- A ball screw turns at 1,500 rpm inside a hollow push rod. Its free end must be kept from whipping, while the rod slides past at 250 mm/s.
- Screw tip: carries a 6003 ball bearing, 17 x 35 x 10 mm. Behind the bearing is a 21 mm collar, 7 mm long, then a 32 mm neck.
- Rod: steel tube with a 46 mm bore, over 700 mm of travel.
- The part holds the bearing's outer ring both ways along the axis and doesn't turn with the screw.
- Air has to pass it: the space beyond grows by 0.4 l/s at full speed.
- Load: only the screw's own weight and unbalance. Some grease, no dust.
- Yearly need: 300.

Something has to slide in the steel tube while the bearing spins, and the load is light. Acetal slides on steel with little grease and cannot score the bore. The sleeve is turned from acetal tube.

It is 45.7 mm outside, which leaves 0.3 mm of play in the rod, and 20 mm long. The bearing drops into a 35 mm seat against a lip 5 mm thick; a circlip in a 37 mm groove holds it from the other side. The lip's 30 mm bore clears the screw's 21 mm collar, and as the collar is 7 mm long, the lip stays 2 mm short of the neck.

Four half-round flutes of 4 mm diameter run along the outside. They open about 25 mm² for the air, besides the narrow gap round the sleeve. Both outer edges have a 1 mm chamfer, so the rod slides over easily at assembly.

CAD program (OpenSCAD, mm):

```openscad
// Tip sleeve.

$fn = 96;

LEAD_IN = 0.5;
CHAMFER = 1;
TIP_D = 35;
TIP_W = 10;
BORE_CLIP_GROOVE = 37;  // DIN 472
BORE_CLIP_T = 1.5;
CLIP_PLAY = 0.1;
ROD_BORE = 46;
SLEEVE_D = ROD_BORE - 0.3;
SLEEVE_L = 20;
SLEEVE_LIP = 5;
SLEEVE_BORE = 30;
SLEEVE_VENTS = 4;
SLEEVE_VENT_D = 4;
eps = 0.01;

// A half section as [radius, z] points
module sleeve_section() {
    bore = SLEEVE_BORE / 2;
    outside = SLEEVE_D / 2;
    seat = TIP_D / 2;
    groove = BORE_CLIP_GROOVE / 2;
    groove_z = SLEEVE_LIP + TIP_W;
    groove_top = groove_z + BORE_CLIP_T + CLIP_PLAY;

    polygon([
        [bore, 0],
        [outside - CHAMFER, 0],
        [outside, CHAMFER],
        [outside, SLEEVE_L - CHAMFER],
        [outside - CHAMFER, SLEEVE_L],
        [seat + LEAD_IN, SLEEVE_L],
        [seat, SLEEVE_L - LEAD_IN],
        [seat, groove_top],
        [groove, groove_top],
        [groove, groove_z],
        [seat, groove_z],
        [seat, SLEEVE_LIP],
        [bore, SLEEVE_LIP]
    ]);
}

module sleeve() {
    difference() {
        rotate_extrude() sleeve_section();

        // flutes let the air in the rod pass
        for (k = [0 : SLEEVE_VENTS - 1])
            rotate([0, 0, 45 + k * 360 / SLEEVE_VENTS])
                translate([SLEEVE_D / 2, 0, -eps])
                    cylinder(d = SLEEVE_VENT_D, h = SLEEVE_L + 2 * eps);
    }
}

sleeve();
```
